A brush arm is locked at the chosen height by an M8 bolt through a curved slot in the machine's side plate. The arm runs parallel to the plate, and their facing sides are 24 mm apart. Something has to bridge that distance round the bolt, so that tightening locks the arm and doesn't bend it.

The slot is 9 mm wide and the arm's hole 8.5 mm. The piece travels along the slot with the arm while the bolt is slack. Around the bolt, 30 mm across is free. The bolt is tightened to about 8 kN. When the machine is lifted by its front handle, the joint must hold 160 N along the slot by friction.

Wet, outdoors. Yearly need: 24.

Friction holds the arm, so what counts is the face on the plate. With 0.15 between the faces, 8 kN gives 1,200 N against the 160 N needed.

The slot takes away the middle of that face. A 20 mm ring with 0.3 mm edge breaks keeps about 127 mm² on the two sides of a 9 mm slot, so the pressure is 63 MPa. That suits 6061-T6 and the plate's surface; a ring little wider than the slot would dig in.

The length is the full 24 mm, faced square at both ends, so that the arm stays parallel to the plate. The 8.5 mm bore passes the bolt freely. It is a plain piece, turned from bar and parted off.

The part in OpenSCAD (millimetres):

```openscad
// Clamp spacer.

$fn = 96;

BREAK = 0.3;
ARM_OFF = 24;

eps = 0.01;

// Half the section of a ring, with its four corners chamfered by edge.
module ring_section(bore, outside, low, high, edge) {
    inner = bore / 2;
    outer = outside / 2;
    polygon([
        [inner, low + edge],
        [inner + edge, low],
        [outer - edge, low],
        [outer, low + edge],
        [outer, high - edge],
        [outer - edge, high],
        [inner + edge, high],
        [inner, high - edge]
    ]);
}

module collar(bore, outside, length) {
    rotate_extrude()
        ring_section(bore, outside, 0, length, BREAK);
}

collar(8.5, 20, ARM_OFF);
```
